- Closes the hide over a moving tail joint, so that neither gap nor steel shows.
- Datum: the joint's upright pin; distances run along the tail.
- Ahead: a foam sleeve ends in a dished seat of 112 mm radius about the pin. At its rim the tail is about 191 mm wide and 200 mm high.
- Behind: the next sleeve has a spigot from 45 to 65 mm, set 4.4 mm below the hide's surface. The tail there is about 165 x 180 mm.
- The joint bends up to 11° each way, 8 times a minute during shows.
- Stretching it should cost the drive little torque.
- Scales must run on from both sleeves.
- Rain and sun, under a flexible coating. 30 a year.

At 11° the tail's side, about 90 mm from the pin, moves 17 mm. The free skin there is roughly 100 mm long, so it stretches by about 17% on one side and folds on the other. Soft EPDM does that and stands weather. Ordinary contact glue holds poorly on it, so both ends are roughened, cleaned and bonded with a contact glue made for EPDM.

The wall is 2 mm under the corners of the scales, which keeps the drag low, and the scales stand on top of it. Between corners the grooves run straight, so they cut into the curve of the tail: by 0.4 mm over the usual 16 mm, and by 1 mm over 27 mm, which leaves only about 1 mm of wall. Where less is left, the core must be cut back before the skin is moulded. The boot is moulded in one piece over a core, so no seam runs across the stretched area.

Both ends are bonded all round. In front an inward hem, 11 mm deep, lies in the dished seat. Behind, the skin laps 20 mm over the spigot and finishes flush with the next sleeve. Nothing slides, so nothing wears or lets water in.

The model, in CadQuery:

```python
"""First tail skin. The joint's pin stands at x = 290, y = 0; x runs toward the tail's tip, and z is the height above the floor."""

import math
import cadquery as cq

TAIL_YAW = -13
TAIL_PIN = 290  # x of the pin of the tail's first joint, which this skin covers
HIP_BEND = (-40, 120)  # between these stations the hide turns from the trunk's heading to the tail's
TAIL_ROWS = [  # in the tail's frame
    (-260, 0, 198, 343, 746, 535, 2.1, 2.2),
    (-130, 0, 160, 366, 692, 525, 2.1, 2.2),
    (0, 0, 131, 376, 640, 507, 2.1, 2.1),
    (150, 0, 105, 385, 600, 492, 2.1, 2.1),
    (350, 0, 83, 388, 570, 479, 2.1, 2.1),
    (560, 0, 65, 392, 548, 470, 2.1, 2.1),
    (760, 0, 50, 406, 532, 469, 2, 2),
    (950, -6, 33, 434, 516, 475, 2, 2),
    (1110, -22, 14, 468, 502, 485, 2, 2),
    (1130, -25, 6, 479, 494, 487, 2, 2),
]
TAIL_GRAIN = [(-100, 24, 36), (1130, 22, 22)]
GROOVE, SCALE_TOP = 2.4, 0.66  # depth of the lines between scales; a scale's flat top as a share of its width
SKIN_T = 2
TAIL_SEAT, TAIL_SEAM = 112, TAIL_PIN + 65
TAIL_HEM = 11
FAR = 2000


def twister(seed):
    """Random 32-bit words (Mersenne Twister), always the same for one seed."""
    size, word = 624, 0xFFFFFFFF
    state = [19650218]
    for i in range(1, size):
        state.append((1812433253 * (state[-1] ^ (state[-1] >> 30)) + i) & word)
    i = 1
    for step in range(2 * size - 1):
        last = state[i - 1] ^ (state[i - 1] >> 30)
        if step < size:
            state[i] = ((state[i] ^ (last * 1664525)) + seed) & word
        else:
            state[i] = ((state[i] ^ (last * 1566083941)) - i) & word
        i += 1
        if i == size:
            state[0], i = state[-1], 1
    state[0] = 0x80000000
    while True:
        for k in range(size):
            y = (state[k] & 0x80000000) | (state[(k + 1) % size] & 0x7FFFFFFF)
            state[k] = state[(k + 397) % size] ^ (y >> 1) ^ (0x9908B0DF if y & 1 else 0)
            y = state[k]
            y ^= y >> 11
            y ^= (y << 7) & 0x9D2C5680
            y ^= (y << 15) & 0xEFC60000
            yield y ^ (y >> 18)


def uniform(dice, low, high):
    """A random number between limits."""
    a, b = next(dice) >> 5, next(dice) >> 6
    return low + (high - low) * ((a * 67108864 + b) / 9007199254740992)


def running(steps):
    """The running total of the steps, from 0."""
    run = [0]
    for step in steps:
        run.append(run[-1] + step)
    return run


def through(rows, station):
    """The row at a station, on curves that pass through the given rows and never overshoot them."""
    k = min(max(sum(row[0] <= station for row in rows) - 1, 0), len(rows) - 2)
    near = [(rows[i], rows[i + 1]) for i in (max(k - 1, 0), k, min(k + 1, len(rows) - 2))]
    step = rows[k + 1][0] - rows[k][0]
    t, out = (station - rows[k][0]) / step, []
    for column in range(1, len(rows[k])):
        before, here, after = ((b[column] - a[column]) / (b[0] - a[0]) for a, b in near)
        p, q = (2 * rate * here / (rate + here) if rate * here > 0 else 0 for rate in (before, after))
        out.append(rows[k][column] + step * (here * t * t * (3 - 2 * t) + p * t * (1 - t) ** 2 + q * t * t * (t - 1)))
    return out


def tail_hull(station, turn, inset=0):
    """The tail's surface, in its own frame, as a function of the station and the turn (0 to 1) round it."""
    middle, half, low, high, widest, above, below = through(TAIL_ROWS, station)
    across, up = math.sin(math.tau * turn), math.cos(math.tau * turn)
    height, power = (high - widest, above) if up > 0 else (widest - low, below)
    radius = (abs(across / half) ** power + abs(up / height) ** power) ** (-1 / power) - inset
    y, z = middle + radius * across, widest + radius * up
    share = through([(-FAR, 1), (HIP_BEND[0], 1), (HIP_BEND[1], 0), (FAR, 0)], station)[0]
    yaw = math.radians(-TAIL_YAW * share)
    return cq.Vector(station * math.cos(yaw) - y * math.sin(yaw), station * math.sin(yaw) + y * math.cos(yaw), z)


def scale_rows(point, start, end, grain):
    """Stations of the lines between the rows of scales, evenly spaced over the surface."""
    fine = [start + (end - start) * k / 120 for k in range(121)]
    rings = [[point(station, k / 8) for k in range(8)] for station in fine]
    steps = [sum((p - q).Length for p, q in zip(a, b)) / 8 / through(grain, s)[0] for a, b, s in zip(rings, rings[1:], fine)]
    run = running(steps)
    count = round(run[-1])
    return [start, *(through(list(zip(run, fine)), run[-1] * k / count)[0] for k in range(1, count)), end]


def scale_cuts(point, station, length, stagger, dice):
    """Turns at which one row is parted into scales of about that length."""
    ring = [point(station, k / 96) for k in range(97)]
    run = running((a - b).Length for a, b in zip(ring, ring[1:]))
    count, table = max(round(run[-1] / length), 6), [(s, k / 96) for k, s in enumerate(run)]
    return [through(table, run[-1] * (k + 0.25 + stagger + uniform(dice, -0.2, 0.2)) / count)[0] for k in range(count)]


def one_scale(rim, share=SCALE_TOP):
    """A flat-topped scale on a rim of corners: its top, that share of its width, and its flanks, all plane."""
    centre = sum(rim, cq.Vector()) / len(rim)
    normal = sum(((p - centre).cross(q - centre) for p, q in zip(rim, rim[1:] + rim[:1])), cq.Vector()).normalized()
    height = max(GROOVE, max((p - centre).dot(normal) for p in rim) + GROOVE / 3)
    apex = centre + normal * (height / (1 - share))
    top = [apex + (p - apex) * (height * share / (1 - share) / (apex - p).dot(normal)) for p in rim]
    return [top, *([rim[k - 1], rim[k], top[k], top[k - 1]] for k in range(len(rim)))]


def scale_corners(point, stations, cuts, grain):
    """For each line between two rows, its corners by their turn. They zigzag, which makes the scales six-sided."""
    lines = []
    for k, station in enumerate(stations):
        marks = sorted((turn, row) for row in (k - 1, k) if 0 <= row < len(cuts) for turn in cuts[row])
        along, around = through(grain, station)
        pitch = (stations[k + 1] - stations[k - 1]) / 2 if 0 < k < len(cuts) else 0
        lines.append({})
        for (before, _), (turn, row), (after, _) in zip(marks[-1:] + marks, marks, marks[1:] + marks[:1]):
            behind, ahead = (turn - before) % 1 * len(marks), (after - turn) % 1 * len(marks)
            zigzag = (1 if row == k else -1) * min(behind, ahead, 1) * min(along / around, around / along) ** 2 / 4
            wave = 0.35 * math.sin(4 * math.tau * turn + k / 2.5) * min(k, len(cuts) - k, 3) / 3
            spread = (max(0.3 - behind, 0) - max(0.3 - ahead, 0)) / len(marks) / 2
            lines[k][turn] = point(station + pitch * (zigzag + wave), turn + spread, GROOVE)
    return lines


def end_faces(ring):
    """What closes a ring of corners: one face if it is plane, else a strip of triangles."""
    corners = list(ring.values())
    if any(max(values) - min(values) < 1e-6 for values in zip(*(corner.toTuple() for corner in corners))):
        return [corners]
    turns = sorted(ring, key=lambda turn: math.sin(math.tau * turn))
    last, strip = {True: turns[0], False: turns[0]}, []
    for turn in turns[1:]:
        if last[True] != last[False]:
            strip.append([ring[last[True]], ring[last[False]], ring[turn]])
        last[math.cos(math.tau * turn) > 0] = turn
    return strip


def sewn(faces):
    shell = cq.Shell.makeShell([cq.Face.makeFromWires(cq.Wire.makePolygon(corners, close=True)) for corners in faces])
    return cq.Workplane(obj=cq.Solid.makeSolid(shell))


def scaled(point, start, end, grain):
    """The solid inside a sculpted surface between two stations, covered with scales."""
    dice, stations = twister(3), scale_rows(point, start, end, grain)
    middles = [(a + b) / 2 for a, b in zip(stations, stations[1:])]
    cuts = [scale_cuts(point, middle, through(grain, middle)[1], 0.5 * (k % 2), dice) for k, middle in enumerate(middles)]
    lines = scale_corners(point, stations, cuts, grain)
    faces = end_faces(lines[0]) + end_faces(lines[-1])
    for row, turns in enumerate(cuts):
        for a, b in zip(turns, turns[1:] + turns[:1]):
            near, far = ([line[t] for t in sorted(line, key=lambda t: (t - a) % 1) if (t - a) % 1 <= (b - a) % 1] for line in lines[row:row + 2])
            faces += one_scale(far + near[::-1])
    return sewn(faces)


def bare(point, start, end, steps, inset=GROOVE, round_steps=48):
    """The same solid at the level of its grooves, without scales: the seat of what is glued onto it."""
    rings = [{(j + 0.5) / round_steps: point(start + (end - start) * k / steps, (j + 0.5) / round_steps, inset) for j in range(round_steps)} for k in range(steps + 1)]
    faces = end_faces(rings[0]) + end_faces(rings[-1])
    for near, far in zip(rings, rings[1:]):
        a, b = list(near.values()), list(far.values())
        faces += [corners for j in range(round_steps) for corners in ([a[j - 1], a[j], b[j]], [a[j - 1], b[j], b[j - 1]])]
    return sewn(faces)


def between(start, end):
    """All that lies between two stations along x."""
    return cq.Workplane("XY", origin=(start, 0, 0)).box(end - start, 2 * FAR, 2 * FAR, centered=(False, True, True))


# The tail's half width, bottom and top where the seat comes out of the hide
half, low, high = through(TAIL_ROWS, TAIL_PIN - TAIL_SEAT * 2 / 3)[1:4]


def tail_seat(inset=0):
    """Round the upright axis of the joint; as oval as the tail, so its rim is plane."""
    radius = TAIL_SEAT - inset
    return (
        cq.Workplane("XZ")
        .ellipseArc(radius, radius * (high - low) / half / 2, -90, 90, startAtCurrent=False)
        .close()
        .revolve(360, (0, 0, 0), (0, 1, 0))
        .translate((TAIL_PIN, 0, (low + high) / 2))
    )


def before_seat(inset=0):
    return between(-FAR, TAIL_PIN).cut(tail_seat(inset))


# The skin over the joint, still solid
hide = scaled(tail_hull, TAIL_GRAIN[0][0], TAIL_GRAIN[-1][0], TAIL_GRAIN)
pieces = hide.intersect(between(-FAR, TAIL_SEAM).cut(before_seat()))
sculpt = cq.Workplane(obj=max(pieces.solids().vals(), key=lambda s: s.Volume()))  # crumbs that a seat cuts loose are dropped

# The opening that the skin's hem leaves
tail_hem = (
    cq.Workplane("YZ", origin=(TAIL_PIN - 30, 0, (low + high) / 2))
    .ellipse(half - TAIL_HEM, (high - low) / 2 - TAIL_HEM)
    .extrude(-TAIL_SEAT)
)

# Inside the skin, and through its hem
inside_tail = bare(tail_hull, TAIL_PIN - TAIL_SEAT - 30, TAIL_SEAM + 5, 12, GROOVE + SKIN_T, 64)
room = inside_tail.cut(before_seat(SKIN_T)).union(tail_hem)

result = sculpt.cut(room)
```
